Two formed ASA skins, 1 mm above and 0.8 mm below, meet edge to edge along the leading edge of a drone's wing, where there is hardly any area for glue. A piece behind that seam must join them along the straight inner part of the wing. Measured from the aircraft's centre, the root rib ends at 92 mm and the next such piece begins at 673 mm. The ribs between them start 8.5 mm behind the leading edge. In the left wing an airspeed probe of 6 mm diameter passes forward through the seam at 284 mm. The same piece should fit both wings, so 400 are made a year. It sees hail, branches and -40 °C.

Glue needs overlap, and a strip curved like the inside of the nose gives it on both skins. It is vacuum formed from ASA, the skins' own material, so the long bond isn't sheared when the wing gets cold.

The wall is 0.7 mm at the seam and thins to a little over 0.5 mm at both rear edges. The outer face follows the skins less a 0.15 mm bond line, but behind the lower skin, which is thinner than the upper, the glue is up to 0.35 mm thick at the seam. The strip ends 8 mm behind the leading edge, 0.5 mm short of the ribs. It is 576 mm long, from 93 to 669 mm, which leaves a gap at both ends.

The leading edge is straight here and the chord constant, so the section never changes, and the strip can be shifted across to the other wing as it is. One 6.5 mm hole passes the probe. In the right wing that hole stays empty, which costs less than a second part.

The part in CadQuery (millimetres):

```python
"""Inner lap strip, as it lies in the left wing. x runs outboard from 93 mm off the aircraft's centre, y aft from the leading edge, z up from the seam."""

import cadquery as cq

GLUE = 0.15  # bond line under a skin
KINK_X = 670
ROOT_EDGES = (10, 505)
WING_WALL, EDGE_HALF = {1: 1, -1: 0.8}, 1.1
WING_FOIL = {1: (0.04, (0.14, 0.078), 0.42, 0.72, 0.128), -1: (0.02, (0.04, 0.028), 0.17, 0.35, 0.035)}
ROOT_RIB_X, ROOT_RIB_T = 86, 6
LAP_T = 0.7
WING_LAP = 8
PROBE_X = 284


def foil_poles(foil, edges, side, tip, inset=0):
    """Poles (y, z) of an aerofoil side's curved front, from its tip on the seam."""
    nose, (shoulder_y, shoulder_z), lead, flat, slope = foil
    front, chord = edges[0], edges[1] - edges[0]
    poles = [(tip, 0), (tip, nose * chord - 0.55 * inset),
             (front + shoulder_y * chord + 0.3 * inset, shoulder_z * chord + EDGE_HALF - 1.15 * inset),
             *((y, EDGE_HALF - inset + slope * (edges[1] - y)) for y in (front + lead * chord, front + flat * chord))]
    return [(y, side * z) for y, z in poles]


def foil_outline(foils, edges, insets):
    """The curved front of an aerofoil in (y, z), closed behind by a straight line."""
    tip = edges[0] + max(insets.values())
    upper, lower = (foil_poles(foils[side], edges, side, tip, insets[side]) for side in (1, -1))
    outline = (
        cq.Workplane("YZ", origin=(0, -edges[0], 0))
        .moveTo(*upper[-1])
        .bezier(upper[::-1])
        .bezier(lower)
        .close()
    )
    # The two curves join smoothly at the nose and become one edge
    return cq.Face.makeFromWires(outline.val()).clean()


RIB_FIT = {side: wall + GLUE for side, wall in WING_WALL.items()}
SPAN = (ROOT_RIB_X + ROOT_RIB_T + 1, KINK_X - 1)
LENGTH = SPAN[1] - SPAN[0]


def room(inset):
    """What lies inside the skins by so much more than their bond line."""
    outline = foil_outline(WING_FOIL, ROOT_EDGES, {side: fit + inset for side, fit in RIB_FIT.items()})
    return cq.Workplane(obj=cq.Solid.extrudeLinear(outline, cq.Vector(LENGTH, 0, 0)))


probe_hole = (
    cq.Workplane("XZ", origin=(PROBE_X - SPAN[0], 0, 0))
    .circle(6.5 / 2)
    .extrude(-(WING_LAP + 1))
)

result = (
    room(0)
    .intersect(cq.Workplane("XY").box(LENGTH, WING_LAP, 60, centered=(False, False, True)))
    .cut(room(LAP_T))
    .cut(probe_hole)
)
```
